In a folding toy quadcopter this arm carries a motor, 7.0 mm in diameter and 16.5 long, with its axis 21.4 from the fold axis and its top 28.45 above the floor; it must bear 10 N pressed down there, and 400,000 are needed a year. It turns on a 4.0 mm post between flat faces 16.0 and 23.0 high, 122° clockwise from open, between stop blocks that hang down to 21.85, reach 5.2 out and have faces 1.9 beside the arm's centreline; a sprung finger 149° anticlockwise from the open arm, its ridge 4.9 from the fold axis and 21.7 high, may bend 0.65 and has to hold the arm at both ends. A cover closes it from below at 18.3, with a 1.4 mm screw 7.3 out and a 1.5 mm barb hooking its outer end at 19.95; two 0.6 mm leads run inside, and leave the hub by a gap in a rim that stands on the lower face, 3.85 to 4.8 from the fold axis and 17.1 high. The motor's 1.0 mm shaft rises to a propeller whose foot turns at 30.0.

Pressing 10 N at 21.4 gives 214 N mm at the fold, so the hub uses nearly the whole gap: it stands from 16.1 to 22.9, with 0.1 of play at each end and a bore of 4.1 on the post.

The arm is an ABS moulding, open below for the leads and the motor. Its beam is a gabled channel 6.9 wide with walls of 1.05. In the hub the leads run round a sleeve inside a drum, away from fingers. The drum is open below and ends at 17.25, 0.15 above the rim that closes it.

Two bumps on the drum have their crests 5.55 from the axis, so they bend the finger by 0.65 in passing. At each end a bump has gone 8.3° past the ridge, and the finger still presses the arm against its stop. A pad 3.8 wide meets both stops.

Four ribs in the pod bite only 0.04 into the motor, because the four notches in the pod leave narrow bridges to carry the press. The outer notch takes the barb.

The model, in build123d:

```python
"""Arm A."""

import functools
import math
from build123d import *

WALL, THIN = 1.0, 0.95
DRAFT, FINE_DRAFT, SHUT_DRAFT = 1.0, 0.6, 3.0  # the last where the halves of a mould shut on each other
INSIDE_R = 0.3
DECK_Z = 16.0
SEAM_Z = 23.0
CRUSH_D = 0.6
CRUSH_PLAY = 0.05
CRUSH_DRAFT = 0.3
ARM_L = 21.4
FOLD = 122
POST_D, POST_TOP_Z, PIVOT_PLAY, END_PLAY, LEAD_IN = 4.0, 21.9, 0.1, 0.1, 0.3
FINGER_AT = 149
BUMP_AT, BUMP_R, BUMP_PAST = 5.55, 0.3, 8.3  # at each end of the fold a bump has passed the finger's ridge by this angle, and still bends the finger 0.2
SCREW_D = 1.4
SMALL_SCREW_L = 4
PILOT_D = 1.1
BOSS_D = 3.0
HUB_R, HUB_TOP_Z, HUB_FOOT_Z, DISC_Z, SLEEVE_R, SKIRT_T = 4.8, SEAM_Z - END_PLAY, DECK_Z + END_PLAY, 21.7, 3.0, 1.0
BEAM_W, ARM_SEAM_Z, EAVE_Z, RIDGE_Z, RIDGE_R = 6.9, 18.3, 21.2, 22.3, 1.5
PAD_W, PAD_END, PAD_RAMP, PAD_TIP_W = 3.8, 8.4, 1.3, 1.2
BEAM_WALL, COVER_T, COVER_SCREW_X = 1.05, 1.05, 7.3
SKIRT_Z = ARM_SEAM_Z - COVER_T
HUB_WEBS = [(55, SKIRT_Z), (115, SKIRT_Z), (175, SKIRT_Z), (-55, 20.0)]  # at which angle, down to which level
LEAD_GRIP_X, LEAD_GRIP_SLOT = 10.6, 0.55  # a rib that pinches the leads against the wall
POD_D, POD_TOP_Z, POD_TOP_T, POD_HOLE_D, POD_DRAFT = 9.2, 29.5, 1.05, 4.4, 0.7
NOTCH_W, NOTCH_R, NOTCH_Z, INNER_NOTCH_Z, OUTER_NOTCH_Z = 2.3, 3.1, 24.3, 27.6, 19.8  # width and inner radius at the rim
POD_CRUSH, POD_CRUSH_DRAFT = 0.04, 0.15  # bite and draft of the ribs on the motor: a light press, because the notches leave only narrow bridges to carry it
BARB_W = 1.5
MOTOR_D = 7.0
MOTOR_Z = POD_TOP_Z - POD_TOP_T


def level(z):
    return Plane.XY.offset(z)


def lean(height, degrees=FINE_DRAFT):
    return height * math.tan(math.radians(degrees))


def outline(points, plane=Plane.XY, radius=0):
    turning = sum(a[0] * b[1] - a[1] * b[0] for a, b in zip(points, points[1:] + points[:1]))
    with BuildSketch(plane) as sketch:
        Polygon(*(points if turning > 0 else points[::-1]), align=None)
        if radius:
            fillet(sketch.vertices(), radius)
    return sketch.sketch


def oblong(x0, x1, y0, y1, z, radius=0):
    (x0, x1), (y0, y1) = sorted((x0, x1)), sorted((y0, y1))
    return outline([(x0, y0), (x1, y0), (x1, y1), (x0, y1)], level(z), radius)


def disc(x, y, z, d):
    with BuildSketch(level(z)) as sketch, Locations((x, y)):
        Circle(d / 2)
    return sketch.sketch


def drafted(sketch, height, draft=FINE_DRAFT):
    """A level sketch raised by height (lowered, if negative); it narrows on the way, or widens if the draft is negative."""
    far = Face(sketch.wire().offset_2d(-lean(abs(height), draft), Kind.INTERSECTION)) if draft else sketch.face()
    with BuildPart() as part:
        loft([sketch.face(), Pos(0, 0, height) * far], ruled=True)
    return part.part


def pilot_hole(x, y, z, depth):
    """For a tapping screw, from z up (down, if negative), with a lead-in."""
    way, run = math.copysign(1, depth), lean(abs(depth)) / 2
    with BuildPart() as hole:
        revolve(outline([(0, 0), (SCREW_D / 2, 0), (PILOT_D / 2 + run, way * 0.15), (PILOT_D / 2 - run, depth), (0, depth)], Plane((x, y, z), (1, 0, 0), (0, -1, 0))), Axis((x, y, z), (0, 0, 1)))
    return hole.part


def crush_rib(x, y, z, length, draft=CRUSH_DRAFT):
    """A round rib from z up (down, if negative), whose free end is a lead-in."""
    with BuildPart() as rib:
        revolve(outline([(0, 0), (CRUSH_D / 2, 0), (CRUSH_D / 2 - lean(abs(length), draft), length - math.copysign(1, length)), (CRUSH_D / 6, length), (0, length)], Plane((x, y, z), (1, 0, 0), (0, -1, 0))), Axis((x, y, z), (0, 0, 1)))
    return rib.part


def gable(inset, z0):
    """The arm's section, or the channel within it."""
    half, sink = BEAM_W / 2 - inset, inset * 1.05
    eave = half - lean(EAVE_Z - ARM_SEAM_Z, DRAFT)
    eave_z = RIDGE_Z - sink - (RIDGE_Z - EAVE_Z) * eave / (BEAM_W / 2)
    with BuildSketch(Plane.YZ) as sketch:
        Polygon((-half, z0), (half, z0), (eave, eave_z), (0, RIDGE_Z - sink), (-eave, eave_z), align=None)
        fillet(sketch.vertices().sort_by(Axis.Y)[-1], RIDGE_R)
        fillet(sketch.vertices().group_by(Axis.Y)[1], INSIDE_R)
    return sketch.sketch


@functools.cache
def arm_room():
    """The channel for the leads and the motor's bore."""
    with BuildPart() as room:
        extrude(Pos(SLEEVE_R + 0.1) * gable(BEAM_WALL, ARM_SEAM_Z), ARM_L - SLEEVE_R - 1.1)
        add(drafted(disc(COVER_SCREW_X, 0, ARM_SEAM_Z, BOSS_D + 0.1), RIDGE_Z - ARM_SEAM_Z, -FINE_DRAFT), mode=Mode.SUBTRACT)
        slot_y = BEAM_W / 2 - BEAM_WALL - LEAD_GRIP_SLOT
        add(drafted(oblong(LEAD_GRIP_X - WALL / 2, LEAD_GRIP_X + WALL / 2, -BEAM_W, slot_y, ARM_SEAM_Z, INSIDE_R), RIDGE_Z - ARM_SEAM_Z, 0), mode=Mode.SUBTRACT)
        add(pilot_hole(COVER_SCREW_X, 0, ARM_SEAM_Z, SMALL_SCREW_L - COVER_T + 0.6))
        add(drafted(disc(ARM_L, 0, MOTOR_Z, MOTOR_D + 2 * CRUSH_PLAY), ARM_SEAM_Z - MOTOR_Z, -FINE_DRAFT))
        for turn in (45, 135, 225, 315):
            rib = crush_rib(MOTOR_D / 2 - POD_CRUSH + CRUSH_D / 2, 0, MOTOR_Z, ARM_SEAM_Z + LEAD_IN - MOTOR_Z, POD_CRUSH_DRAFT)
            add(Location((ARM_L, 0, 0), turn) * rib, mode=Mode.SUBTRACT)
    return room.part


def detent_bump():
    """On the hub's rim, toward +x: two flanks at 45 degrees, and a lead-in below."""
    sections = []
    for z, crest in ((DISC_Z, BUMP_AT), (DISC_Z - WALL, BUMP_AT), (DISC_Z - 2 * WALL, HUB_R - 0.1)):
        apex, back = crest + BUMP_R * (math.sqrt(2) - 1), HUB_R - SKIRT_T / 2
        with BuildSketch(level(z)) as section:
            Polygon((back, back - apex), (apex, 0), (back, apex - back), align=None)
            fillet(section.vertices().sort_by(Axis.X)[-1], BUMP_R)
        sections.append(section.sketch)
    with BuildPart() as bump:
        loft(sections, ruled=True)
    return bump.part


@functools.cache
def pod_notches():
    """Four notches in the pod's rim, which narrow on the way down."""
    with BuildPart() as notches:
        for turn, z in ((0, OUTER_NOTCH_Z), (90, NOTCH_Z), (180, INNER_NOTCH_Z), (270, NOTCH_Z)):
            half = max(NOTCH_W / 2 - lean(POD_TOP_Z - z, SHUT_DRAFT), BARB_W / 2 + 0.1)  # the outer one takes the barb, and is 0.4 wider at the rim
            add(Location((ARM_L, 0, 0), turn) * drafted(oblong(NOTCH_R - 0.5, POD_D, -half, half, z), POD_TOP_Z - z, -SHUT_DRAFT))
        add(drafted(disc(ARM_L, 0, POD_TOP_Z, 2 * NOTCH_R), ARM_SEAM_Z - POD_TOP_Z, -SHUT_DRAFT).rotate(Axis((ARM_L, 0, 0), (0, 0, 1)), 45), mode=Mode.SUBTRACT)
    return notches.part


@functools.cache
def make_arm_a():
    under = DISC_Z - WALL
    run, bore_r, room_r = lean(under - SKIRT_Z), (POST_D + PIVOT_PLAY) / 2, HUB_R - SKIRT_T
    with BuildPart() as drum:  # open below, over the rim, and at the side for the cover's tongue; the leads run round the sleeve inside it
        revolve(outline([(0, under), (room_r, under), (room_r + run, SKIRT_Z), (HUB_R - run, SKIRT_Z), (HUB_R, under), (HUB_R, DISC_Z), (0, DISC_Z)], Plane.XZ), Axis.Z)
        extrude(oblong(0, 2 * HUB_R, BEAM_WALL - BEAM_W / 2, BEAM_W / 2 - BEAM_WALL, ARM_SEAM_Z), -COVER_T, mode=Mode.SUBTRACT)
        for turn in (BUMP_PAST, FOLD - BUMP_PAST):
            add(detent_bump().rotate(Axis.Z, FINGER_AT + turn))
    with BuildPart() as pod:
        add(drafted(disc(ARM_L, 0, ARM_SEAM_Z, POD_D), POD_TOP_Z - ARM_SEAM_Z, POD_DRAFT))
        fillet(pod.edges().sort_by(Axis.Z)[-1], 0.3)
        with Locations((ARM_L, 0, POD_TOP_Z)):
            Hole(POD_HOLE_D / 2, 2 * THIN)
        add(pod_notches(), mode=Mode.SUBTRACT)
    with BuildPart() as pad:
        extrude(outline([(0, EAVE_Z), (PAD_END + 2 * PAD_RAMP, EAVE_Z), (PAD_END, HUB_TOP_Z), (0, HUB_TOP_Z)], Plane.XZ), PAD_W / 2, both=True)
        edge = [(0, PAD_W / 2), (PAD_END, PAD_W / 2), (PAD_END + PAD_RAMP, PAD_TIP_W / 2)]
        extrude(outline(edge + [(x, -y) for x, y in edge[::-1]], level(EAVE_Z)), HUB_TOP_Z - EAVE_Z, mode=Mode.INTERSECT)
    with BuildPart() as arm:
        extrude(gable(0, ARM_SEAM_Z), ARM_L - 1.5)
        extrude(disc(0, 0, HUB_FOOT_Z, 2 * HUB_R - 0.4), HUB_TOP_Z - HUB_FOOT_Z, mode=Mode.SUBTRACT)
        revolve(outline([(0, HUB_FOOT_Z), (SLEEVE_R, HUB_FOOT_Z), (SLEEVE_R + 0.05, under), (SLEEVE_R + 0.05, HUB_TOP_Z), (0, HUB_TOP_Z)], Plane.XZ), Axis.Z)  # sleeve
        add([drum.part, pad.part, pod.part])
        taper = lean(POST_TOP_Z - DECK_Z, DRAFT) / 2
        bore = [(0, HUB_FOOT_Z), (bore_r + LEAD_IN, HUB_FOOT_Z), (bore_r + taper, HUB_FOOT_Z + LEAD_IN), (bore_r - taper, POST_TOP_Z - LEAD_IN), (bore_r - taper, HUB_TOP_Z), (0, HUB_TOP_Z)]
        revolve(outline(bore, Plane.XZ), Axis.Z, mode=Mode.SUBTRACT)
        add(arm_room(), mode=Mode.SUBTRACT)
        # webs that tie drum and beam to the sleeve, two of them above the leads
        for turn, z in HUB_WEBS:
            add(drafted(oblong(SLEEVE_R - 0.4, HUB_R - 0.4, -0.7, 0.7, under), z - under).rotate(Axis.Z, turn))
        add(drafted(oblong(SLEEVE_R - 0.4, COVER_SCREW_X - PILOT_D, -BEAM_WALL / 2, BEAM_WALL / 2, HUB_WEBS[-1][1]), DISC_Z - HUB_WEBS[-1][1], -FINE_DRAFT))
    return arm.part


result = make_arm_a()
```
